A drive wheel of a 4.6 kg cleaning robot needs its hub. Measure along the axle, outward from the outer face of the outboard bearing.

- Axle: ends in a steel hexagon, 7 mm across flats and 7 mm long, starting at 0.8 mm. The hub must sit on it without play and without a screw.
- Tyre: 22 mm wide, its middle at 2 mm; bore 53 mm at the outer edge, widening by 0.6 degrees a side toward the inner edge. It is stretched on by 1 mm in diameter.
- Gear case: a flat face at -10 mm, with a bearing boss about 15.4 mm across that reaches to 0.
- Loads: 20 N on the tyre, 0.9 N m peak torque, knocks from door sills.
- Dust, hair and damp floors.
- 400,000 a year.

The tyre's middle lies only 2 mm outside the bearing, while the case's boss stands in the way. So the hub is a cup: closed outside, open toward the case, with its rim round the boss. The load then hardly overhangs the bearing.

Its rim is 54 mm across at the outer face and widens inward by 0.6 degrees a side, which is both the mould's draft and the tyre's taper. It stops 1 mm short of the gear case.

A central boss holds a hexagonal socket of 6.95 mm, 0.05 under the axle's. The last 5 mm are straight and grip; the first 2 mm taper as a lead-in for the press, at 4.3 degrees a side, from 7.25 mm right down to 6.95 mm. A taper of 2 degrees would end at 7.11 mm, in a square step of 0.08 mm a side, where the steel's edge can shave off the 0.05 mm that grips. Six ribs, 2.4 mm thick, carry torque and knocks from boss to rim. A recess in the outer face leaves 1.5 mm behind the socket, so no thick lump sinks in cooling.

PA6-GF30 is stiff enough to hold the press fit, and moulds in one shot.

The part in FreeCAD (millimetres):

```python
"""Wheel hub."""

import math
import FreeCAD as App
import Part
from FreeCAD import Vector

DRAFT = 0.6
SEAT_L = 5
BEARING = (5, 11, 5)
HEAD_AF = 7
HEAD_L = 7
COLLAR = 0.8
WHEEL_W = 22
HUB_D = 54
TRACK = 256
WHEEL_CASE_X = 116


def polar(r, angle, z=0):
    return Vector(r * math.cos(math.radians(angle)), r * math.sin(math.radians(angle)), z)


def oblong(x0, x1, y0, y1, z, grow=0):
    x0, x1, y0, y1 = x0 - grow, x1 + grow, y0 - grow, y1 + grow
    return Part.makePolygon([Vector(x0, y0, z), Vector(x1, y0, z), Vector(x1, y1, z), Vector(x0, y1, z), Vector(x0, y0, z)])


def hexagon(across, z):
    points = [polar(across / math.sqrt(3), 60 * k, z) for k in range(6)]
    return Part.makePolygon(points + points[:1])


def peg(d, z0, z1, draft=DRAFT):
    """A round pin, d across at its free end z1 and drafted toward its root z0."""
    height, base, way = abs(z1 - z0), Vector(0, 0, z0), Vector(0, 0, math.copysign(1, z1 - z0))
    return Part.makeCone(d / 2 + height * math.tan(math.radians(draft)), d / 2, height, base, way)


def rib(x0, x1, y0, y1, z0, z1, draft=DRAFT):
    """The outline lies at z0; the sides lean in toward z1."""
    lean = abs(z1 - z0) * math.tan(math.radians(draft))
    return Part.makeLoft([oblong(x0, x1, y0, y1, z0), oblong(x0, x1, y0, y1, z1, -lean)], True, True)


def socket_hole(across, z0, z1, length=SEAT_L):
    """A press seat: straight at its bottom z1, behind a lead-in that tapers from z0 down to it without a step."""
    start, wider = z1 - math.copysign(length, z1 - z0), 0.15
    lead = Part.makeLoft([hexagon(across + 2 * wider, z0), hexagon(across, start)], True, True)
    return [lead, Part.Face(hexagon(across, start)).extrude(Vector(0, 0, z1 - start))]


def make_wheel_hub():
    """Its middle lies at z = 0, which is 2 mm outward of the bearing's outer face; z runs outward, to its closed face."""
    half, seat = WHEEL_W / 2, WHEEL_CASE_X + 2 * BEARING[2] + COLLAR - TRACK / 2
    hub = peg(HUB_D, -half, half)
    hub = hub.cut(peg(HUB_D - 6.8, -half, half - 3.6))
    boss = peg(12.4, half - 1, seat)
    spoke = rib(5, HUB_D / 2 - 1.6, -1.2, 1.2, half - 1.5, 0)
    spokes = [spoke.rotated(Vector(0, 0, 0), Vector(0, 0, 1), 30 + 60 * k) for k in range(6)]
    hub = hub.multiFuse([boss] + spokes).removeSplitter()
    for hole in socket_hole(HEAD_AF - 0.05, seat, seat + HEAD_L):
        hub = hub.cut(hole)
    hub = hub.cut(peg(6.4, half, seat + HEAD_L + 1.5, 1))
    return hub.removeSplitter()


result = make_wheel_hub()
Part.show(result)
```
